This link joins a robot's upper arm to its rolling forearm and houses the roll drive. Datum: the elbow axis (y) at mid-width; x forward, z up.

- It turns between cheeks 140 mm apart.
- Drive side: a reducer output, pilot 76, face at y 54, twelve M4 and a 4 mm dowel on a 50 circle. Its 90 mm nose reaches y 58.
- Other side: a 65 × 7 bearing from y −61 to −68, for radial support only. A 14 mm stop pin sweeps 163° at radius 46, in to y −52, and meets a buffer at each end.
- Front: the roll reducer on z 50, with a 110 flange seated at x 76, a 90 body behind it and twelve M4 on 102. A 116 × 6 seal ends at x 100.
- Roll motor: 40 square, 90 long, on z −9, flange at x 41, fitted from behind.
- Back, at x −62: a cover on four M4 (y ±43.5, z −23.5 and 65.5), a cable bridge on two (y ±51, z 24) and an M4 earth screw (y 51, z 44).
- Cables come in through the bearing and leave along the roll axis. Two M4 below the roll joint take the user's cable clamp.
- Origin pins, 4 mm: one enters the bearing side at radius 46, one lies half in the top of the front rim.
- Peak torque: 178 N m at the elbow, 66 N m at the roll.
- Visible, touched by hand. 1,500 a year.

Two crossing drives inside a closed skin call for a hollow casting. A356, gravity die cast round one core, gives 4.5 mm walls in the body, and the permanent mould suits 1,500 a year. The outside has 1.2° of draft from the mid-plane, and machined faces carry 2 mm of stock. Low at the rear of the drive side, the output's boss comes within 3 mm of the skin's inner face. Left hollow, this gap would need a fin of core 3 mm thick and about 16 mm deep, and sand that thin breaks; it should be 6 mm at least. So the gap is solid metal, from the cable bridge's boss down and round to x 16, where it is nearly 7 mm wide and the core can fill it.

The hub is 136 mm wide, which leaves 2 mm to each cheek. Its output floor is 9 mm thick. Twelve M4 screws at about 6.6 kN hold 12 × 6.6 × 0.15 × 25 = 297 N m by friction, against 178.

The bearing's seat is 7.5 mm deep for a 7 mm ring, so the reducer alone sets the link's side position. Round it runs a stop groove, 15 mm wide and 16.5 mm deep, with a shallower seat for a buffer at each end.

A 12 mm wall carries the roll reducer and gives its screws full threads. The back is open at x −62: the motor goes in there, and four pads in front of it take the motor's plate.

The model, in CadQuery:

```python
"""Elbow."""

import math
import cadquery as cq

ELBOW_OFFSET = 50
RANGE = (0, 162)
DRAFT = 1.2  # castings, from the parting at y = 0
STOCK = 2  # on cast faces that are machined
LEAD = 0.5  # lead-in chamfers
PRESS = 0.02  # off the reamed hole of a pin
BOND = 0.03  # a support bearing's outer ring finds its own place in the link and is bonded there, with a compound that lets go warm
FLOAT = 0.5  # the seat is so much deeper, since the reducer's bearing alone locates the link
PITCH = {4: 0.7}
CLEAR = {4: 4.5}
WASHERS = {4: (9, 1)}  # hardened and captive; they keep a preloaded head under 140 MPa on the casting
ORIGIN = 90
ORIGIN_PIN, ORIGIN_DEPTH = 4, 6
# the elbow's reducer, whose output carries the hub
UNIT_BODY, UNIT_NOSE = 90, 22
UNIT_OUT, UNIT_OUT_D, UNIT_OUT_PCD, UNIT_OUT_BOLTS, UNIT_OUT_M = 26, 76, 50, 12, 4
# the roll's reducer, which sits in the front
ROLL_OD, ROLL_FLANGE, ROLL_PCD, ROLL_BOLTS, ROLL_M = 110, 12, 102, 12, 4
ROLL_BODY, ROLL_COVER = 90, 15
BELT_PITCH, MOTOR_TEETH, TEETH, BELT_TEETH = 3, 34, 56, 85
PLATE_T, PLATE_M = 4, 4
SLOTS = [(x, y) for x in (-12, 12) for y in (28, -28)]
SUPPORT_OD, SUPPORT_WIDTH, SUPPORT_PCD = 65, 7, 92
STOP_PIN, STOP_GROOVE, STOP_STROKE, STOP_SEAT, STOP_BUFFER = 14, 16.5, 2.4, 11, 28
STOP_BEYOND = 0.5
FORK_FLOOR = 80
ARM_LEAN = -12  # of the covers and the belt
ELBOW_HALF = 68
ELBOW_HUB = [(0, 0, 60), (57, -58, 7), (70, 10, 14)]
ELBOW_BACK, ELBOW_FRONT = -62, 100
ELBOW_ROWS = [(-64, 60, -40, 82, 36), (-25, 62, -42, 95, 40), (20, 63, -38, 106, 46), (62, 63, -26, 112, 56), (102, 63, -13.5, 113.5, 62)]
ELBOW_WALL = 4.5
ELBOW_SCREWS = [(y, z) for y in (-43.5, 43.5) for z in (-23.5, 65.5)]
BRIDGE_Y = 51
BRIDGE_Z = 24
ELBOW_EARTH = [(-BRIDGE_Y, 44)]
ELBOW_CREST, ELBOW_CREST_HALF = [(-48, 62, 5), (30, 80, 5), (8, 88, 19), (-48, 86, 5)], 33  # the raised back
CHIN_HOLES = [(0, y) for y in (12, 28)]  # M4, for the user's cable clamp
ROLL_SEAT, ROLL_WALL = 88, 12
ROLL_SEAL = (100, 116, 6)


def turned(points, angle):
    """Points or circles turned about the origin."""
    c, s = math.cos(math.radians(angle)), math.sin(math.radians(angle))
    return [(x * c - y * s, x * s + y * c, *rest) for x, y, *rest in points]


def ring(pcd, count, start=None):
    """The points of a bolt circle, astride the x axis unless start says otherwise."""
    return [turned([(pcd / 2, 0)], (180 / count if start is None else start) + 360 * k / count)[0] for k in range(count)]


def tangents(circles):
    """For each circle: where the outline arrives on it, the middle of its arc, and where the outline leaves."""
    normals = [math.atan2(b[1] - a[1], b[0] - a[0]) - math.acos((a[2] - b[2]) / math.dist(a[:2], b[:2])) for a, b in zip(circles, [*circles[1:], circles[0]])]
    arcs = []
    for k, (x, y, r) in enumerate(circles):
        sweep = (normals[k] - normals[k - 1]) % math.copysign(math.tau, r)
        arcs.append([(x + r * math.cos(normals[k - 1] + f * sweep), y + r * math.sin(normals[k - 1] + f * sweep)) for f in (0, 0.5, 1)])
    return arcs


def outline(circles):
    """The band round these circles."""
    arcs = tangents(circles)
    sketch = cq.Workplane("XY").moveTo(*arcs[-1][2])
    for start, middle, end in arcs:
        sketch = sketch.lineTo(*start).threePointArc(middle, end)
    return sketch.close()


def arc_slot(r, start, end, width, height):
    """A curved bar with round ends, raised from z = 0."""
    inner, outer, middle = r - width / 2, r + width / 2, (start + end) / 2

    def point(x, y, angle):
        return turned([(x, y)], angle)[0]

    return (
        cq.Workplane("XY")
        .moveTo(*point(outer, 0, start))
        .threePointArc(point(outer, 0, middle), point(outer, 0, end))
        .threePointArc(point(r, width / 2, end), point(inner, 0, end))
        .threePointArc(point(inner, 0, middle), point(inner, 0, start))
        .threePointArc(point(r, -width / 2, start), point(outer, 0, start))
        .close()
        .extrude(height)
    )


def slab(circles, height, edge=0.0, taper=0.0, foot=0.0):
    """An outline raised from z = 0, with draft and with radii at its top edge and its foot."""
    body = outline(circles).extrude(height, taper=taper)
    if edge:
        body = body.faces(">Z").edges().fillet(edge)
    if foot:
        body = body.faces("<Z").edges().fillet(foot)
    return body


def spun(profile):
    """A profile (r, z) turned about z."""
    return cq.Workplane("XZ").polyline(profile).close().revolve(360, (0, 0, 0), (0, 1, 0))


def section(x, half, bottom, top, r, wall=0.0):
    """A rounded section across x whose top and bottom fall away from the parting by the draft."""
    half, bottom, top, r, a = half - wall, bottom + wall, top - wall, r - wall, math.radians(DRAFT)
    y = half - r
    drop = y * math.tan(a) + r / math.cos(a)
    crown, keel = cq.Vector(x, 0, top), cq.Vector(x, 0, bottom)
    edges = []
    for s in (1, -1):
        upper, lower = ([cq.Vector(x, s * (y + r * math.sin(t)), z + way * (r * math.cos(t) - drop)) for t in (a, math.pi / 4, math.pi / 2)] for z, way in ((top, 1), (bottom, -1)))
        edges += [cq.Edge.makeLine(crown, upper[0]), cq.Edge.makeThreePointArc(*upper), cq.Edge.makeLine(upper[2], lower[2]),
                  cq.Edge.makeThreePointArc(*lower[::-1]), cq.Edge.makeLine(lower[0], keel)]
    return cq.Wire.assembleEdges(edges)


def lofted(rows, wall=0.0):
    return cq.Workplane(obj=cq.Solid.makeLoft([section(*row, wall) for row in rows]))


def disc(d, z0, z1):
    return cq.Workplane("XY", origin=(0, 0, z0)).circle(d / 2).extrude(z1 - z0)


def frame(origin, x, z):
    return cq.Location(cq.Plane(origin, x, z))


def ahead(place, z=0.0):
    """The face at z that looks along the frame's axis."""
    return place * cq.Location(cq.Vector(0, 0, z))


def behind(place, z=0.0):
    """The face at z that looks against the frame's axis."""
    return place * cq.Location(cq.Vector(0, 0, z), cq.Vector(1, 0, 0), 180)


CENTRE = [(0, 0)]
X, Y, Z = cq.Vector(1, 0, 0), cq.Vector(0, 1, 0), cq.Vector(0, 0, 1)


def side(y):
    """The side view's frame at y; its axis points to -y."""
    return frame((0, y, 0), X, -Y)


def at(face, points, body):
    """Copies of a body at points of a face."""
    shape = body.val()
    return cq.Workplane("XY").newObject([shape.moved(face * cq.Location(cq.Vector(px, py, 0))) for px, py in points])


def drafted(circles, half, edge=0.0):
    """A side outline drawn out both ways from the parting, with draft."""
    return at(side(0), CENTRE, slab(circles, half, edge, DRAFT)).mirror("XZ", union=True)


def across(circles, y0, y1, edge=0.0):
    """A side outline between two values of y."""
    return at(side(max(y0, y1)), CENTRE, slab(circles, abs(y1 - y0), edge, foot=edge))


def face_off(face):
    return at(face, CENTRE, disc(1500, 0, 300))


def drill(face, points, d, depth, above=1.0):
    return at(face, points, disc(d, -depth, above))


def bore(face, d, depth, points=CENTRE, lead=LEAD):
    """A seat with its lead-in."""
    return at(face, points, spun([(0, -depth), (d / 2, -depth), (d / 2, -lead), (d / 2 + lead + 0.2, 0.2), (0, 0.2)]))


def tap_drill(m, depth):
    """Diameter and depth of the hole under a blind thread."""
    return m - PITCH[m], depth + 2 * PITCH[m]


def tap(face, points, m, depth):
    core, deep = tap_drill(m, depth)
    return at(face, points, spun([(0, -deep), (core / 2, -deep), (core / 2, -depth), (m / 2, -depth), (m / 2, 1), (0, 1)]))


def belt_centres():
    """The distance of the pulleys that the belt's length gives."""
    half = BELT_PITCH * (BELT_TEETH - (TEETH + MOTOR_TEETH) / 2) / 4
    return half + math.sqrt(half ** 2 - (BELT_PITCH * (TEETH - MOTOR_TEETH) / math.tau) ** 2 / 2)


SEAT = frame((ROLL_SEAT, 0, ELBOW_OFFSET), -Z, X)
HUB = side(FORK_FLOOR)
HUB_FLOOR = 9  # what the output screws clamp
HUB_EYE = 36
HUB_WAY = 22  # how deep the bearing's bore is cored
MOTOR_LEVEL = -47
MOTOR_AT = ahead(SEAT * cq.Location(cq.Vector(belt_centres(), 0, 0)), MOTOR_LEVEL)
PLATE_SEAT = behind(MOTOR_AT, PLATE_T)
ELBOW_FACE = frame((ELBOW_BACK, 0, 0), -Y, -X)
CHIN = [cq.Vector(x, 0, z) for x, z in (tangents(ELBOW_HUB)[1][2], tangents(ELBOW_HUB)[2][0])]
CHIN_FACE = frame((CHIN[0] + CHIN[1]) * 0.5, CHIN[0] - CHIN[1], (CHIN[0] - CHIN[1]).cross(Y))
NOTCH = frame((ELBOW_FRONT, 0, ELBOW_ROWS[-1][3]), Z, X)
BRIDGE_HOLES = [(-BRIDGE_Y, BRIDGE_Z), (BRIDGE_Y, BRIDGE_Z)]
BACK_HOLES = ELBOW_SCREWS + BRIDGE_HOLES + ELBOW_EARTH
ORIGIN_ANGLE = ARM_LEAN - 90  # where the origin hole lies in the hub's frame


def stop_arc(more=0):
    """From where to where the stop pin runs, in the hub's frame; the groove goes on by more."""
    start = ORIGIN_ANGLE + 180 - ORIGIN
    return start + RANGE[0] - STOP_BEYOND - more, start + RANGE[1] + STOP_BEYOND + more


def elbow_skin():
    return (
        lofted(ELBOW_ROWS)
        .union(drafted(ELBOW_HUB, ELBOW_HALF, 2))
        .union(drafted(ELBOW_CREST, ELBOW_CREST_HALF, 3))
    )


def hub_cores():
    """The cored ways through the hub that a fork holds."""
    near, far = FORK_FLOOR - ELBOW_HALF, FORK_FLOOR + ELBOW_HALF
    eye, seat, way = HUB_EYE / 2, UNIT_OUT_D / 2 - STOCK, SUPPORT_OD / 2 - STOCK
    return at(HUB, CENTRE, spun([(0, near - 1), (seat, near - 1), (seat, UNIT_OUT - STOCK), (eye, UNIT_OUT - STOCK), (eye, far - HUB_WAY), (way, far - HUB_WAY), (way, far + 1), (0, far + 1)]))


def elbow_room():
    return (
        lofted(ELBOW_ROWS, ELBOW_WALL)
        .union(across([(0, 0, 54), (53, -51, 7), (62, 10, 14)], 7 - ELBOW_HALF, ELBOW_HALF - 7, 4))
        .cut(face_off(ahead(SEAT, -ROLL_FLANGE - ROLL_WALL)))
        .cut(at(HUB, CENTRE, disc(UNIT_BODY + 12, 0, UNIT_OUT + HUB_FLOOR + 1)))
        # solid behind and under the output's boss, where the core would be less than 6 mm thick
        .cut(at(HUB, CENTRE, slab([(-52, -67, 3), (13, -67, 3), (13, 27, 3), (-52, 27, 3)], UNIT_OUT + HUB_FLOOR)))
        .cut(at(ahead(HUB, FORK_FLOOR + ELBOW_HALF), CENTRE, disc(SUPPORT_PCD + 24, -STOP_GROOVE - 4, 0)))
        .cut(at(PLATE_SEAT, SLOTS, disc(12, -25, STOCK)))
        .cut(at(ELBOW_FACE, BACK_HOLES, disc(14, -14, 4)))
        .union(hub_cores())
        .union(at(SEAT, CENTRE, disc(ROLL_BODY - 2 * STOCK, -ROLL_FLANGE - ROLL_COVER - 2, 0)))
        .union(at(SEAT, CENTRE, disc(ROLL_PCD, STOCK - ROLL_FLANGE, ELBOW_FRONT - ROLL_SEAT + STOCK + 1)))
    )


def machine_output_seat(body, mouth):
    """The pilot, bolt holes and dowel hole that take a reducer's output."""
    floor = behind(HUB, UNIT_OUT)
    return (
        body.cut(bore(behind(HUB, mouth), UNIT_OUT_D, UNIT_OUT - mouth))
        .cut(drill(floor, ring(UNIT_OUT_PCD, UNIT_OUT_BOLTS), CLEAR[UNIT_OUT_M], HUB_FLOOR + 2))
        .cut(drill(floor, ring(UNIT_OUT_PCD, 1), UNIT_OUT_M - PRESS, HUB_FLOOR + 2))
    )


def machine_hub(body):
    """Both ends of the hub in a fork: the output's seat, and the bearing's seat with the origin hole and the stop groove."""
    near, far = FORK_FLOOR - ELBOW_HALF, ahead(HUB, FORK_FLOOR + ELBOW_HALF)
    mouth = UNIT_NOSE + 1
    body = body.cut(drill(behind(HUB, near), CENTRE, UNIT_BODY + 2, mouth - near))
    body = machine_output_seat(body, mouth)
    body = (
        body.cut(drill(ahead(HUB, UNIT_OUT + HUB_FLOOR), ring(UNIT_OUT_PCD, UNIT_OUT_BOLTS) + ring(UNIT_OUT_PCD, 1), WASHERS[UNIT_OUT_M][0] + 1, 0, 2))
        .cut(bore(far, SUPPORT_OD + BOND, SUPPORT_WIDTH + FLOAT))
        .cut(drill(far, ring(SUPPORT_PCD, 1, ORIGIN_ANGLE), ORIGIN_PIN, ORIGIN_DEPTH))
    )
    for depth, more in ((STOP_SEAT, STOP_BUFFER), (STOP_GROOVE, STOP_STROKE)):
        body = body.cut(at(ahead(far, -depth), CENTRE, arc_slot(SUPPORT_PCD / 2, *stop_arc(more), STOP_PIN + 1, depth + 1)))
    return body


front, seat = ahead(SEAT, ELBOW_FRONT - ROLL_SEAT), ahead(SEAT, -ROLL_FLANGE)
elbow = elbow_skin().cut(elbow_room()).cut(face_off(ELBOW_FACE)).cut(face_off(front))
elbow = (
    machine_hub(elbow)
    .cut(bore(front, ROLL_SEAL[1], ROLL_SEAL[2]))
    .cut(drill(seat, CENTRE, ROLL_OD + 2, 0, 30))
    .cut(bore(seat, ROLL_BODY, ROLL_WALL + 1))
    .cut(drill(seat, ring(ROLL_PCD, ROLL_BOLTS), ROLL_M, ROLL_WALL + 1))
    .cut(drill(NOTCH, CENTRE, ORIGIN_PIN, ORIGIN_DEPTH))
    .cut(tap(CHIN_FACE, CHIN_HOLES, 4, 5))
    .cut(tap(ELBOW_FACE, BACK_HOLES, 4, 11))
    .cut(drill(PLATE_SEAT, SLOTS, 13, 0, STOCK + 1))
    .cut(tap(PLATE_SEAT, SLOTS, PLATE_M, 9))
)

result = elbow
```
